- Covers the top of a flight-control board in a drone, while up to twelve cable plugs stay free to latch and unlatch.
- Datum: the board's centre, on its top face. The board is 80 × 50 mm. The case's lower half, 86 × 56 mm with 3 mm corners, ends at this level.
- Sockets: 4.3 mm high, mouths at y = ±24 facing outward, soldered on before the lid is fitted. Each row is centred, with 1.8 mm between sockets. Widths from -x, front row (y = -24): 9.5, 9.5, 8.25, 8.25, 8.25, 9.5; rear row: 9.5, 8.25, 10.75, 7, 8.25, 9.5. Nothing on the board is taller.
- Fixing: four 2.9 × 16 mm tapping screws at x = ±36, y = ±21. They pass the 1.6 mm board and need 6 mm of thread under it.
- The lid must hold the board down at these screws.
- Vibration, slight damp. 300 a year.

The plugs need finger room, so the lid can't be a plain box. Along 64 mm of each long side its wall steps in to y = ±24, level with the sockets' mouths. Plugs and latches then stand wholly outside.

The sockets are already on the board, so their openings are notches from the lid's lower edge, and it drops over them. Each has 0.3 mm of play at the sides and top, which leaves 1.2 mm ribs between neighbours.

The screws set the height: 16 mm less 1.6 for the board and 6 for thread leaves 8.4 mm. With a 2 mm roof, 6.4 mm remain inside, above the 4.3 mm sockets. Four 6.4 mm posts with 3.2 mm holes run from roof to board, and let the screws clamp the board without bending the roof. The walls end 0.4 mm higher than the posts. If both ended level, a 1.6 mm board that is 0.16 mm thin would let the walls land on the case's lower half first, and the board would stay loose. The 0.4 mm covers that, and leaves 0.24 mm for errors of the print in both halves.

Stepped walls and twelve notches of four widths would need a costly mould. At 300 a year the lid is printed in PA12, with 2 mm walls.

The part in FreeCAD (millimetres):

```python
"""Controller lid. Its walls step in to the sockets' mouths, so that the plugs and their latches stand free. z = 0 is the underside of the whole case, 8.6 below the board's top face."""

import FreeCAD as App
import Part
from FreeCAD import Vector

SIDES = (1, -1)


def grid(x, y):
    return [(a * x, b * y) for a in SIDES for b in SIDES]


FC_BOLTS = grid(36, 21)
FC_PORT_Y = 24
FC_PORT_GAP = 1.8
FC_PORT_PLAY = 0.3
FC_PORT_BAY = 64
FC_ROWS = {-1: (5, 5, 4, 4, 4, 5), 1: (5, 4, 6, 3, 4, 5)}  # ways of the front and rear sockets: three for the power module, four for the 5 V units, five for motors and pumps, six for the programmer
FC_CASE = (86, 56)
FC_WALL = 2
FC_BOSS = 6.4
FC_SPLIT = 8.6
FC_RIM = FC_SPLIT + 0.4  # the walls end above the case's lower half, so that the posts land on the board first
FC_TOP = 17
GH_PITCH, GH_H = 1.25, 4.3
GH_SIZES = {ways: (4.1, 4.5 + GH_PITCH * (ways - 1), GH_H) for ways in (3, 4, 5, 6)}  # JST GH, side entry, by ways


def rod(start, diameter, length):
    return Part.makeCylinder(diameter / 2, length, Vector(*start))


def block(xs, ys, zs):
    return Part.makeBox(xs[1] - xs[0], ys[1] - ys[0], zs[1] - zs[0], Vector(xs[0], ys[0], zs[0]))


def socket_row(row):
    """The middles of sockets that stand side by side, with equal gaps."""
    pitches = [GH_SIZES[ways][1] + FC_PORT_GAP for ways in row]
    return [sum(pitches[:k]) + (pitch - sum(pitches)) / 2 for k, pitch in enumerate(pitches)]


FC_PORTS = [(x, side * FC_PORT_Y) for side, row in FC_ROWS.items() for x in socket_row(row)]  # mouths: x, y
FC_WAYS = [ways for row in FC_ROWS.values() for ways in row]


def plan_solid(wall, top):
    """The case's plan, set in by the wall, from the rim up to the given height."""
    x, y = FC_CASE[0] / 2 - wall, FC_CASE[1] / 2 - wall
    outline = block((-x, x), (-y, y), (FC_RIM, top))
    outline = outline.makeFillet(3 - wall, [e for e in outline.Edges if e.BoundBox.ZLength > 1])
    bay = FC_PORT_BAY / 2 + wall
    for s in SIDES:
        ys = sorted((s * (FC_PORT_Y - wall), s * (FC_CASE[1] / 2 + 5)))
        outline = outline.cut(block((-bay, bay), ys, (FC_RIM - 1, top + 1)))
    return outline


lid = plan_solid(0, FC_TOP).removeSplitter()
lid = lid.makeChamfer(0.6, [e for e in lid.Edges if e.CenterOfMass.z > FC_TOP - 0.01])
lid = lid.cut(plan_solid(FC_WALL, FC_TOP - FC_WALL))
for (x, y), ways in zip(FC_PORTS, FC_WAYS):
    half = GH_SIZES[ways][1] / 2 + FC_PORT_PLAY
    lid = lid.cut(block((x - half, x + half), sorted((0, y)), (FC_SPLIT, FC_SPLIT + GH_H + FC_PORT_PLAY)))
for x, y in FC_BOLTS:
    lid = lid.fuse(rod((x, y, FC_SPLIT), FC_BOSS, FC_TOP - FC_SPLIT - 1))
    lid = lid.cut(rod((x, y, FC_SPLIT), 3.2, FC_TOP))

result = lid.removeSplitter()
Part.show(result)
```
